A floor bed carries one rail of a travelling welding portal. This part closes the bed's top and holds everything that stands on it. Datum: middle of its upper face, x along the rail, y toward the gear rack.

- Below: an upright web 16 mm thick on y = 0, 5,900 mm long, and cross ribs that reach y = ±190.
- Above: seven rail pads, 160 x 260 mm, at 960 mm pitch from x = 0, under a 5,940 mm rail.
- A rack support 20 mm wide, centred on y = 184.5.
- Switch cams 25 mm thick, centred on x = ±2,145, y = 212.5, against its long edge.
- Two end stops with 25 mm feet, each with 17.5 mm holes at x = ±2,222 and ±2,396, y = 125. They are bolted on from above; the bed's sides are open between the ribs, 300 mm high.
- Loads: 40 kN from a wheel; 20 kN outward on a stop, 100 mm up.
- 40 a year.

Everything here is flat and in line, so a wide flat bar of S235, sawn to length and drilled, does the job without cutting plate.

The width is 400 mm. That puts the long edge at y = 200, where the cams lie against it, and leaves 5.5 mm beside the rack support for a weld. The length of 5,960 mm runs 20 mm past the outermost rail pads.

The end stops decide the thickness. Nuts could be reached through the bed's open sides, but threads in the plate let the four M16 bolts go in from above with one spanner, and 20 mm gives each a full 20 mm. A 20 kN hit 100 mm up pulls the inner bolt with about 20 x 100 / 198 = 10 kN, taking the foot to tip on its outer end 24 mm past the outer bolt.

The wheel load passes straight down. Spread over 200 mm of web it gives 40,000 / (200 x 16) = 12.5 MPa.

The model, in FreeCAD:

```python
"""Bed top. Its underside lies on z = 0, so the brief's datum is at z = 20."""

import FreeCAD as App
import Part
from FreeCAD import Vector

RAIL_BUFFER_HEIGHT = 50
BED_L = 5960
BED_T = 20
BED_TOP_W = 400
RAIL_STROKE = 4060
PINION_Y = 125  # from the rail's middle
STOP_BOLTS = (-28, 146)
LUG_X = 130
LUG_T = 40
STOP_X = RAIL_STROKE / 2 + LUG_X + LUG_T + RAIL_BUFFER_HEIGHT

holes = [(16, [(side * (STOP_X + x), PINION_Y) for side in (-1, 1) for x in STOP_BOLTS])]

part = Part.makeBox(BED_L, BED_TOP_W, BED_T, Vector(-BED_L / 2, -BED_TOP_W / 2, 0))
for diameter, points in holes:
    for x, y in points:
        part = part.cut(Part.makeCylinder(diameter / 2, BED_T, Vector(x, y, 0)))

result = part
Part.show(result)
```
